Needed: 30 a year of the soft layer inside a forearm cuff on a powered arm brace.

- The cuff is 98 mm in diameter inside and 52 mm wide. It wraps 112° to each side of its outermost line.
- The forearm is about 92 mm across here and enters through the cuff's open side.
- Two countersunk screws hold the cuff to the brace, 9 mm to each side of the outermost line and 24 mm from the edge nearer the elbow. They sit in 6.9 mm recesses and are driven from inside, after this layer is in place.
- If this cuff alone passes on the elbow's 10 Nm, 120 mm from the axis, the arm presses on one flank with 83 N.
- Indoors, against skin or a sleeve.

The cuff leaves 3 mm all round the forearm, so this is 3 mm foam. Laser cutting makes it flat, about 186 × 52 mm, and it is glued in. It covers the cuff's full width and all 112° to each side, so the forearm meets foam up to the edges of the mouth as it enters.

The elbow's push lands on a flank some 63 mm deep: 83 N / (63 × 52 mm) = 25 kPa. A soft open-cell foam goes flat under that, so the sheet has to be a closed-cell one, such as polyethylene foam of about 45 kg/m³, which gives by less than a quarter of its thickness.

Two 9 mm holes lie over the screws. They are 2 mm wider than the recesses, so that a key reaches the screws with the lining already in place. They point at the cuff's axis and the recesses don't, so at the glued face the foam clears each recess by only 0.4 mm on the side toward the outermost line, and by 1.5 mm on the other. The lining is therefore lined up by these holes, not by its ends, as it is glued. The screw heads lie below the cuff's surface, and the foam's thickness holds the skin off them.

The model, in OpenSCAD:

```openscad
// Rear lining, bent as it lies in the cuff: z runs along the cuff's axis from the edge nearer the elbow, and x points to the outermost line.

$fn = 180;

FOAM = 3;
CUFF_SCREWS_X = [118, 187];
BEAM_SCREW_Y = 9;
REAR_CUFF = [94, 53];
CUFF_W = 52;
CUFF_WALL = 4;
CUFF_WRAP = 112;
LINING_HOLE = 9;

// Foam laid round a limb; two holes at holes_z lay a cuff's screws bare.
module make_band(inner, thickness, wrap, width, holes_z) {
    difference() {
        rotate([0, 0, wrap[0]])
            rotate_extrude(angle = wrap[1] - wrap[0])
                translate([inner, 0])
                    square([thickness, width]);
        for (side = [-1, 1])
            translate([0, 0, holes_z])
                rotate([0, 90, side * asin(BEAM_SCREW_Y / inner)])
                    translate([0, 0, inner - 2])
                        cylinder(d = LINING_HOLE, h = thickness + 3);
    }
}

make_band(REAR_CUFF[1] - CUFF_WALL - FOAM, FOAM, [-CUFF_WRAP, CUFF_WRAP], CUFF_W, CUFF_SCREWS_X[0] - REAR_CUFF[0]);
```
